A worm gearbox has a hollow output, 112 mm long and 45 mm across, with a 25 H8 bore and one 8 mm keyway, and this shaft must bring its torque out to a coupling half. With the hollow output's inner end as datum, the coupling half sits from 116 to 161 mm, with a 30 H7 bore and two opposite 8 mm keyways; both bores have 1 mm chamfers where they meet the shaft's shoulders; the shaft must stay put endwise, and once it is in place only the gearbox's inner end can be reached. It carries 200 N m, 230 N m in a shock, reversing often but with hardly any side load, in a wet and muddy spot; 240 a year.

Torsion rules here. Counting only the 21 mm circle inside the keyway, 230 N m gives 126 MPa of shear, which C45 bears. Turned from bar, the shaft has two seats with a collar between them.

The gearbox seat is 24.98 mm, so that it slides into the bore, and takes one 100 mm key: 230 / 0.0125 / (92 x 3) = 67 MPa. The coupling seat is 30.04 mm, a press fit, so that reversals don't work the joint loose. Its two 40 mm keys see 93 MPa at 200 N m.

The collar, 36 mm across and 4 mm wide, stops against the hollow output. An M10 thread in the inner end takes a bolt and washer that draw it there. The seat ends 1 mm short of the hollow output, so the washer bears on the gearbox and not on the shaft.

Fillets of 1 mm ease both shoulders. The shaft is blackened.

The model, in build123d:

```python
"""Output shaft. The end bolt draws its collar against the gearbox's hollow output.

z runs outward from the shaft's inner end, which lies 1 mm inside the hollow output's inner end.
"""

from build123d import *

SHAFT_D, OUTPUT_D, OUTPUT_L, SHAFT_PLAY, SHOULDER_R = 30, 25, 112, 0.02, 1
KEY_W = 8
KEY_H = 7
KEYWAY_DEPTH = 4
OUTPUT_KEY_L = 100
COUPLING_KEY_L = 40
KEY_PAIR = (0, 180)  # the coupling half has two keys, whose flanks stay under 100 MPa at 200 N m
END_THREAD = 24
END_DRILL = 30
TAP_MOUTH = 12
COLLAR_D = 36
COLLAR_L = 4
COLLAR_EDGE = 0.3
COUPLING_L = 45
COUPLING_PRESS = 0.04  # s6 in 30 H7: the coupling half goes on warm, and doesn't work on its keys when the torque reverses
STUB_SEAT = OUTPUT_L - 1
STUB_L = STUB_SEAT + COLLAR_L + COUPLING_L
END_R = (OUTPUT_D - SHAFT_PLAY) / 2
PRESS_R = (SHAFT_D + COUPLING_PRESS) / 2


def shaft_profile(inner_r, collar_from, collar_l, outer_r, length):
    """(radius, z) corners of a shaft with a seat on each side of its collar."""
    r, collar_to = COLLAR_D / 2, collar_from + collar_l
    return [(inner_r - 1, 0), (inner_r, 1), (inner_r, collar_from), (r - COLLAR_EDGE, collar_from), (r, collar_from + COLLAR_EDGE),
            (r, collar_to - COLLAR_EDGE), (r - COLLAR_EDGE, collar_to), (outer_r, collar_to), (outer_r, length - 1), (outer_r - 1, length)]


STUB_PROFILE = shaft_profile(END_R, STUB_SEAT, COLLAR_L, PRESS_R, STUB_L)
STUB_KEYS = [(OUTPUT_D, STUB_SEAT / 2, OUTPUT_KEY_L, KEY_PAIR[:1]), (SHAFT_D, STUB_L - COUPLING_L / 2, COUPLING_KEY_L, KEY_PAIR)]  # seat's diameter, middle, length, angles


def make_keyed_shaft(profile, keys):
    with BuildPart() as shaft:
        with BuildSketch(Plane.XZ) as half:
            Polygon((0, 0), *profile, (0, profile[-1][1]), align=None)
            fillet(half.vertices().filter_by(lambda v: 0 < v.X <= PRESS_R + 0.001 and 2 < v.Y < profile[-1][1] - 2), SHOULDER_R)
        revolve(axis=Axis.Z)
        for d, middle, length, angles in keys:
            for angle in angles:
                with BuildSketch(Plane.YZ.rotated((0, 0, angle)).offset(d / 2 - KEYWAY_DEPTH)):
                    with Locations((0, middle)):
                        SlotOverall(length, KEY_W, rotation=90)
                extrude(amount=KEY_H, mode=Mode.SUBTRACT)
    return shaft.part


with BuildPart() as shaft:
    add(make_keyed_shaft(STUB_PROFILE, STUB_KEYS))
    with Locations(Plane.XY.rotated((180, 0, 0))):
        Hole(10 / 2, END_THREAD)  # M10
        CounterSinkHole(8.5 / 2, TAP_MOUTH / 2, END_DRILL, 60)

result = shaft.part
```
